This is the front skin of a solvent bench, from the deck's edge down to near the floor. People stand close and lean on it; splashes on the deck should not run onto them.

Heights are from the floor, depths from the bench's foremost plane. Side plates stand 1,393 mm apart. The deck's top is at 880 mm, its front edge 77 mm back. It rests on a 25 × 25 × 3 mm angle that this part carries, top at 855 mm, back at 75 mm. Frame rails 38 mm high, centred at 55 and 384 mm, have front faces 106.5 mm back. A spill basin's lap touches the skin's inside 55 mm back at 549 mm and 46 mm back at 574 mm; spills can stand to 586 mm.

Behind the skin, sliding doors cover 908 × 275 mm, centred at 219.5 mm. One has a 250 mm tall pull that reaches through the skin and travels 400 mm. We build 40 a year.

One 1.5 mm sheet of 304 with four bends does the whole front, so no seam crosses the face people touch. It is laser cut, bent, welded between the side plates and passivated.

- **Rim:** it stands at 905 mm, 25 mm above the deck, as a curb against splashes. Behind it the sheet turns down to 830 mm, which backs the full 25 mm leg of the deck's angle. Rim, apron and this flange form a channel that stiffens the edge under the deck.
- **Leaning edge:** its inside radius is 8 mm; the other bends have 2 mm.
- **Slope:** from 705 to 398 mm the skin runs back 105 mm. That follows the basin's lap, brings the lower face onto the rails and leaves room for feet. The slope also holds the top of a spill, so the basin's seam must be tight.
- **Doorway:** 892 × 276 mm, so the closed doors overlap it by 8 mm at each side and the pull has 13 mm above and below.

The part in OpenSCAD (millimetres):

```openscad
// Front.

$fn = 96;

WIDTH = 1397;
SHEET = 1.5;
PLATE = 2;
BEND_R = 2;
NOSE_R = 8;
FLANGE = 25;
SKIRT_Z = 24;
KNEE_Z = 398;
APRON_Z = 705;
DECK_Z = 880;
RIM_Z = 905;
RIM_Y = 75;
TOE_Y = 105;
INNER = WIDTH - 2 * PLATE;
LEDGE_Z = DECK_Z - FLANGE;
FRONT_LINE = [[0, RIM_Z, NOSE_R], [0, APRON_Z], [TOE_Y, KNEE_Z], [TOE_Y, SKIRT_Z]];
TUBE = 38;
FOOT_PLATE = [60, TUBE, 16];
FOOT_Z = 20;
RAIL_ZS = [FOOT_Z + FOOT_PLATE[2] + TUBE / 2, 384];
SILL_Z = RAIL_ZS[0] + TUBE / 2;
LINTEL_Z = RAIL_ZS[1] - TUBE / 2;
DOORWAY = [892, 276];
DOORWAY_R = 12;
DOOR_Z = (SILL_Z + LINTEL_Z) / 2;
eps = 0.01;

function xy(p) = [p[0], p[1]];
function heading(a, b) = atan2(b[1] - a[1], b[0] - a[0]);
function left(angle) = [-sin(angle), cos(angle)];

// Arc that rounds corner b between a and c, moved d to the left of the line.
function bend(a, b, c, t, d) =
    let (
        u = xy(b) - xy(a),
        v = xy(c) - xy(b),
        start = heading(a, b),
        turn = atan2(cross(u, v), u * v),
        side = sign(turn),
        r = (len(b) > 2 ? b[2] : BEND_R) + (side > 0 ? t : 0),
        centre = xy(b) - u / norm(u) * r * tan(abs(turn) / 2) + side * r * left(start),
        steps = ceil($fn * abs(turn) / 360)
    )
    [for (i = [0 : steps]) centre + (d - side * r) * left(start + turn * i / steps)];

// The line with its bends, moved d to the left.
function course(line, t, d) =
    let (n = len(line) - 1)
    [
        xy(line[0]) + d * left(heading(line[0], line[1])),
        for (i = [1 : n - 1]) each bend(line[i - 1], line[i], line[i + 1], t, d),
        xy(line[n]) + d * left(heading(line[n - 1], line[n]))
    ];

// Section of a bent sheet that lies to the left of the line. A third number is a bend's own radius.
module folded(line, t = SHEET) {
    far = course(line, t, t);
    polygon(concat(
        course(line, t, 0),
        [for (i = [len(far) - 1 : -1 : 0]) far[i]]
    ));
}

// A bent sheet that runs along x.
module span(line, length = INNER) {
    rotate([90, 0, 90])
        linear_extrude(height = length, center = true)
            folded(line);
}

difference() {
    span(concat([[RIM_Y, LEDGE_Z - FLANGE], [RIM_Y, RIM_Z]], FRONT_LINE));

    translate([0, TOE_Y + SHEET + eps, DOOR_Z])
        rotate([90, 0, 0])
            linear_extrude(height = SHEET + 2 * eps)
                offset(r = DOORWAY_R)
                    offset(delta = -DOORWAY_R)
                        square(DOORWAY, center = true);
}
```
